The rear bearing of a robot joint's motor, 26 mm outside and 5 mm wide, takes up to 64 N of gear thrust in both directions, plus 30 N of spring preload toward the brake, and must be held in its plate by the outer ring, which is 3 mm wide. The bearing stands on a lip in the plate and rises 0.1 mm above the floor of a round recess, 40.8 mm in diameter and 1.6 mm deep. Above it a brake hub turns at up to 3,000 rpm: its neck is 19.6 mm in diameter, and its 26 mm collar runs only 0.5 mm above the plate's top face, so nothing may stand proud. Production is 9,000 a year.

A flat ring over the bearing's outer ring does the job, stamped from 1.5 mm stainless steel 304 and countersunk.

The thickness follows from the room. The ring rests on the bearing, 0.1 mm above the recess floor, and so ends level with the plate's top. Its screws pull it toward the floor across that 0.1 mm, so the force lands on the bearing and not on the plate.

The 23.6 mm hole overlaps the outer ring by 1.2 mm, stays off the inner ring and clears the turning neck by 2 mm. The outside, 40.5 mm, drops into the recess with 0.15 mm all round.

Three M2 countersunk screws on a 33.5 mm circle share the thrust and preload, 31 N each. Their heads sink 0.2 mm below the surface, so nothing stands proud. The circle leaves 2.75 mm of plate between each thread and the bearing's seat.

The model, in CadQuery:

```python
"""Bearing retainer 17. Clamps the rear bearing's outer ring on the plate's lip. That bearing takes the gear's thrust both ways, 64 N at the large joint's peak torque."""

import cadquery as cq

LIP_WIDE = 1.2
RETAINER, RETAINER_WIDE, RETAINER_HOLES, RETAINER_SCREW, RETAINER_N = 1.5, 7.25, 3.75, (2, 4), 3  # rim and holes are measured from the bearing
CLEARANCE = {2: 2.4, 2.5: 2.9, 3: 3.4, 4: 4.5, 5: 5.5, 6: 6.6}
SUNK_HEAD, HEAD_LAND, HEAD_SUNK = {2: 3.8, 3: 5.6, 4: 7.5}, 0.1, 0.2  # DIN 965

shaft_d = 17
ball_r = shaft_d / 2 + 4.5


def countersink_d(m):
    return SUNK_HEAD[m] + 2 * (HEAD_LAND + HEAD_SUNK)


m = RETAINER_SCREW[0]
retainer = (
    cq.Workplane("XY")
    .circle(ball_r + RETAINER_WIDE)
    .circle(ball_r - LIP_WIDE)
    .extrude(RETAINER)
    .faces(">Z")
    .workplane(origin=(0, 0, RETAINER))
    .polarArray(ball_r + RETAINER_HOLES, 180 / RETAINER_N, 360, RETAINER_N)
    .cskHole(CLEARANCE[m], countersink_d(m), 90)
)

result = retainer
```
